- Closes a drone's power distribution box against spray; the mechanic must see fuses and lamps through it.
- Datum: centre of its rim plane, 2 mm above the deck; nose −y, z up.
- Inside: a 140 x 140 mm board, top at z 7.
- Nine pillars, tops at z 31, M3 threads: x −64, 0, 64; y −64, 7, 64. Their screws have a captive O-ring under the head.
- Plugs pass through the top: 26 x 13 at (±48, ±34); 11 x 6 at (−16, 18), (56, 18), (20, 56); 16 x 8.5 at (−44, −58).
- Each socket has a collar 3 mm wider all round, at z 29, with 3 mm foam on it. The same foam lies on the deck.
- Two 12 mm leads leave toward the nose at x ±17, z 16, in a rubber entry.
- Frame plate above: z 58. The cover goes in and out through its hatch, with corners at (±58, −120), (±178, 0), (±18, 160).
- 59 V, 370 A peaks: flame-rated.
- 200 a year.

Clear and flame-rated means polycarbonate V0. Formed sheet would thin at the corners and sit unevenly on the foam, so the cover is injection-moulded, although 200 a year is few for a mould.

It is a 150 mm square box with a 2.4 mm wall and 1.5° of draft, which leaves about 2.4 mm along the board's sides and 1.2 mm at its square corners. A rim 3 mm wider presses on the deck's foam. The roof's underside rests on the pillars at z 31, so the foam at the deck and on the collars is squeezed from 3 to 2 mm however hard the screws are turned. Nine screws keep the roof flat between the sockets, and the O-rings under their heads seal the holes.

Each plug opening is 1 mm longer and wider than its plug, and the collar's foam seals round it. The front wall has an arch, 56 mm wide and 26 mm high and open at the rim. The cover therefore drops over the leads, and the rubber entry fills the arch.

CAD program (FreeCAD, mm):

```python
"""Power cover. Clear, so that the fuses and the three feeds' lamps can be seen. Nine screws hold it flat on its seals."""

import math

import FreeCAD as App
import Part
from FreeCAD import Vector

ARM_Z = 583
CLEAR = {3: 3.4, 4: 4.5, 5: 5.5, 6: 6.6}
DOWN = Vector(0, 0, -1)
PLATE_T, FRAME_H = 1.52, 60
DECK = ARM_Z - FRAME_H / 2
BELLY = DECK - PLATE_T
BOARD_T = 2.5
BOARD_HOLE = 64
STANDOFF_L = 8
PILLAR_H = 24
BOARD_MIDDLE_ROW = 7  # y of the middle row of pillars
ARM_SOCKETS, ARM_SOCKET, ARM_PINS = [(48, -34), (48, 34), (-48, 34), (-48, -34)], (26, 13, 46), (13, 6.6)  # pins: pitch, hole
FEEDS = {"feed A": (-16, 18), "feed B": (56, 18), "camera feed": (20, 56)}
SMALL_SOCKET, SMALL_PINS = (11, 6, 36), (5, 1.8)  # XT30 pins, for 12 V only
PUMP_SOCKET_AT, PUMP_SOCKET, PUMP_PINS = (-44, -58), (16, 8.5, 38), (7.2, 4.5)  # XT60 pins: no 12 V plug goes into the pump's 52 V
BOARD_SOCKETS = {"Arm socket": (ARM_SOCKETS, ARM_SOCKET, ARM_PINS), "Small socket": (list(FEEDS.values()), SMALL_SOCKET, SMALL_PINS), "Pump socket": ([PUMP_SOCKET_AT], PUMP_SOCKET, PUMP_PINS)}
TERMINAL = (24, 8)
POWER_COVER_W = 150
POWER_COVER_R = 8
POWER_COVER_WALL = 2.4
POWER_COVER_LIP = 3
FOAM_T = 2
GLAND = (56, 26)
BOARD_HOLES = [(x, y) for x in (-BOARD_HOLE, 0, BOARD_HOLE) for y in (-BOARD_HOLE, BOARD_MIDDLE_ROW, BOARD_HOLE)]
BOARD_TOP = BELLY + STANDOFF_L + BOARD_T
POWER_COVER_Z, MAIN_LEAD_Z = DECK + FOAM_T, BOARD_TOP + TERMINAL[1] + 1
POWER_COVER_H = BOARD_TOP + PILLAR_H + POWER_COVER_WALL - POWER_COVER_Z
GLAND_H = MAIN_LEAD_Z + GLAND[1] / 2 - 3 - POWER_COVER_Z


def rounded_rectangle(length, width, radius, center=Vector(0, 0, 0)):
    x, y = length / 2, width / 2
    i, j = x - radius, y - radius
    up = Vector(0, 0, 1)

    def line(a, b):
        return Part.makeLine(center + Vector(*a), center + Vector(*b))

    def corner(a, b, start):
        return Part.makeCircle(radius, center + Vector(a, b, 0), up, start, start + 90)

    return Part.Wire([
        line((-i, -y, 0), (i, -y, 0)), corner(i, -j, 270),
        line((x, -j, 0), (x, j, 0)), corner(i, j, 0),
        line((i, y, 0), (-i, y, 0)), corner(-i, j, 90),
        line((-x, j, 0), (-x, -j, 0)), corner(-i, -j, 180),
    ])


def tapered_block(width, radius, height, taper=1.5):
    inset = height * math.tan(math.radians(taper))
    bottom = rounded_rectangle(width, width, radius)
    top = rounded_rectangle(width - 2 * inset, width - 2 * inset, radius - inset, Vector(0, 0, height))
    return Part.makeLoft([bottom, top], True, True)


def edges_at(shape, z):
    return [e for e in shape.Edges if all(abs(v.Z - z) < 1e-4 for v in e.Vertexes)]


def cover_openings():
    openings = []
    for sockets, (length, width, _), _ in BOARD_SOCKETS.values():
        for x, y in sockets:
            openings.append(Part.Face(rounded_rectangle(length + 1, width + 1, 1, Vector(x, y, 0))))
    for x, y in BOARD_HOLES:
        openings.append(Part.Face(Part.Wire(Part.makeCircle(CLEAR[3] / 2, Vector(x, y, 0)))))
    return Part.makeCompound(openings)


def power_cover_body(wall=0.0):
    """z = 0 is its rim. With wall: the room inside."""
    height = POWER_COVER_H - wall
    body = tapered_block(POWER_COVER_W - 2 * wall, POWER_COVER_R - wall, height)
    body = body.makeFillet(3 - wall, edges_at(body, height))
    if not wall:
        lip = tapered_block(POWER_COVER_W + 2 * POWER_COVER_LIP, POWER_COVER_R + POWER_COVER_LIP, 2)
        body = body.fuse(lip).removeSplitter()
        # the inner corner, where the wall meets the lip
        root = [e for e in edges_at(body, 2) if all(max(abs(v.X), abs(v.Y)) < POWER_COVER_W / 2 for v in e.Vertexes)]
        body = body.makeFillet(0.8, root)
    return body


def gland_section(wider=0.0):
    """The arch in the cover's front wall, with y up from the rim."""
    side = math.radians(87)
    foot, height, radius = GLAND[0] / 2 + wider, GLAND_H + wider, 7 + wider
    top = foot - height / math.tan(side)
    tangent = radius * math.tan(side / 2)
    middle = (math.pi - side) / 2
    low = (top + tangent * math.cos(side), height - tangent * math.sin(side))
    mid = (top - tangent + radius * math.cos(middle), height - radius + radius * math.sin(middle))
    high = (top - tangent, height)

    right = [Vector(x, y, 0) for x, y in ((foot, 0), low, mid, high)]
    left = [Vector(-p.x, p.y, 0) for p in right]
    return Part.Face(Part.Wire([
        Part.makeLine(left[0], right[0]),
        Part.makeLine(right[0], right[1]),
        Part.Arc(right[1], right[2], right[3]).toShape(),
        Part.makeLine(right[3], left[3]),
        Part.Arc(left[3], left[2], left[1]).toShape(),
        Part.makeLine(left[1], left[0]),
    ]))


cover = power_cover_body()
cover = cover.cut(power_cover_body(POWER_COVER_WALL))
openings = cover_openings().translated(Vector(0, 0, POWER_COVER_H))
cover = cover.cut(openings.extrude(DOWN * POWER_COVER_WALL))
gland = gland_section().rotated(Vector(0, 0, 0), Vector(1, 0, 0), 90)
cover = cover.cut(gland.extrude(Vector(0, -POWER_COVER_W, 0)))

result = cover.removeSplitter()
Part.show(result)
```
